- Drives the waist of a welding robot from its servo motor, in a greased gear room.
- Mating wheel: 76 teeth, module 2, 20° pressure angle, 20 mm wide, each tooth 0.1 mm thin. The centre distance is 98 mm.
- Distances from the motor's flange: the wheel's teeth lie between 36 and 56 mm, and the shaft ends at 55 mm.
- Shaft: 22 mm diameter, with a 6 mm key that stands 2.4 mm proud.
- The part goes in with the motor, through a 52 mm bore.
- Torque: 4.8 N·m continuous and 14.4 N·m peak, reversing, at up to 5,000 rpm.
- Play in the mesh shows at the torch, so it must be small but never zero.
- Quantity: 100 a year.

Centre distance and wheel leave 2 × 98 / 2 − 76 = 22 teeth. The tip diameter is 48 mm, which passes the 52 mm bore with 2 mm all round.

The teeth end flush with the shaft, so they lie 35 to 55 mm from the flange and 19 mm of their width meshes. At peak torque the tooth force is 14.4 / 0.022 = 655 N, or about 52 MPa at the root over those 19 mm. Strength is easy; wear at 11.5 m/s and constant reversing is not. So the teeth are hobbed in 16MnCr5 and case-hardened, and the bore is ground afterwards to run true. Each tooth is 0.1 mm thin, as on the wheel, which gives the mesh 0.2 mm of play.

A 20 mm long hub points towards the motor. Its 36 mm diameter is below the 39 mm root circle, so the hob can run out over it. An M6 set screw in the hub presses on the shaft a quarter turn from the key, where the wall is 7 mm and not 4.3. The keyway is broached right through.

The part in build123d (millimetres):

```python
"""Waist pinion. z = 0 is the end of the teeth nearer the motor, 35 mm from its flange; +z points away from the motor."""

import math
from collections import namedtuple
from build123d import *

UP = (Align.CENTER, Align.CENTER, Align.MIN)


def top(x=0, y=0, z=0):
    return Plane((x, y, z), (1, 0, 0), (0, 0, 1))


def back(x=0, y=0, z=0):
    return Plane((x, y, z), (-1, 0, 0), (0, 1, 0))


def polar(r, angle):
    return r * math.cos(math.radians(angle)), r * math.sin(math.radians(angle))


def outline(points):
    """A sketch through corners (x, y) or (x, y, radius)."""
    turns = []
    for k, point in enumerate(points):
        before, here, after = (Vector(*p[:2]) for p in (points[k - 1], point, points[(k + 1) % len(points)]))
        u, v, radius = (before - here).normalized(), (after - here).normalized(), point[2] if len(point) > 2 else 0
        half = math.radians(u.get_angle(v)) / 2
        reach = radius / math.tan(half)
        turns.append((here + u * reach, here + (u + v).normalized() * (radius / math.sin(half) - radius) if radius else None, here + v * reach))
    with BuildSketch() as sketch:
        with BuildLine():
            for k, (start, middle, end) in enumerate(turns):
                if (start - turns[k - 1][2]).length > 1e-6:
                    Line(turns[k - 1][2], start)
                if middle is not None:
                    ThreePointArc(start, middle, end)
        make_face()
    face = sketch.sketch.face()
    return Sketch([face if face.normal_at().Z > 0 else -face])


def rounded(x0, y0, x1, y1, radius=0):
    return outline([(x0, y0, radius), (x1, y0, radius), (x1, y1, radius), (x0, y1, radius)])


def pad(sketch, at, height, taper=0, mode=Mode.ADD):
    """Extrudes a sketch from a work plane; a negative height goes down."""
    face = (at * sketch).face()
    extrude(face if height > 0 else -face, abs(height), taper=taper, mode=mode)


def drum(d, z0, z1, at=Plane.XY, points=((0, 0),), mode=Mode.ADD):
    with Locations(at.offset(z0)):
        with Locations(*points):
            Cylinder(d / 2, z1 - z0, align=UP, mode=mode)


def hollow(d, z0, z1, at=Plane.XY, points=((0, 0),)):
    drum(d, z0, z1, at, points, Mode.SUBTRACT)


Servo = namedtuple("Servo", "side corner length flange pilot pcd bolt shaft reach key")
SERVO_130 = Servo(126, 20, 150, 12, 110, 145, 8, 22, 55, 6)
KEY_PROUD = 0.4


def keyway_reach(size):
    return size.shaft / 2 + KEY_PROUD * size.key + 0.3


def keyed_bore(size, z0, z1):
    hollow(size.shaft, z0, z1)
    pad(rounded(0, -size.key / 2, keyway_reach(size), size.key / 2), top(z=z0), z1 - z0, mode=Mode.SUBTRACT)


MODULE = 2
PINION_TEETH = 22
GEAR_W = 20
BACKLASH = 0.1


def spur_teeth(teeth, z0, z1):
    """Involute teeth of 20 degrees, one of them on +x."""
    pitch, angle = MODULE * teeth / 2, math.radians(20)
    base, root, tip = pitch * math.cos(angle), pitch - 1.25 * MODULE, pitch + MODULE

    def half(r):
        a = math.acos(min(base / r, 1))
        return math.degrees((math.pi * MODULE / 2 - BACKLASH) / (2 * pitch) + math.tan(angle) - angle - math.tan(a) + a)

    start = max(base, root + 0.3 * MODULE)
    flank, foot = [start, (start + tip) / 2, tip], half(start) + math.degrees(0.2 * MODULE / root)
    with BuildSketch(Plane.XY.offset(z0)) as wheel:
        with BuildLine():
            for k in range(teeth):
                at = k * 360 / teeth
                Line(polar(root, at - foot), polar(start, at - half(start)))
                ThreePointArc(*[polar(r, at - half(r)) for r in flank])
                Line(polar(tip, at - half(tip)), polar(tip, at + half(tip)))
                ThreePointArc(*[polar(r, at + half(r)) for r in flank[::-1]])
                Polyline(polar(start, at + half(start)), polar(root, at + foot), polar(root, at + 360 / teeth - foot))
        make_face()
    extrude(wheel.sketch, z1 - z0)


PINION_HUB, PINION_SCREW_Z = (36, 20), -11

with BuildPart() as pinion:
    spur_teeth(PINION_TEETH, 0, GEAR_W)
    drum(PINION_HUB[0], -PINION_HUB[1], 0)
    keyed_bore(SERVO_130, -PINION_HUB[1], GEAR_W)
    hollow(6, 0, PINION_HUB[0], back(z=PINION_SCREW_Z))

result = pinion.part
```
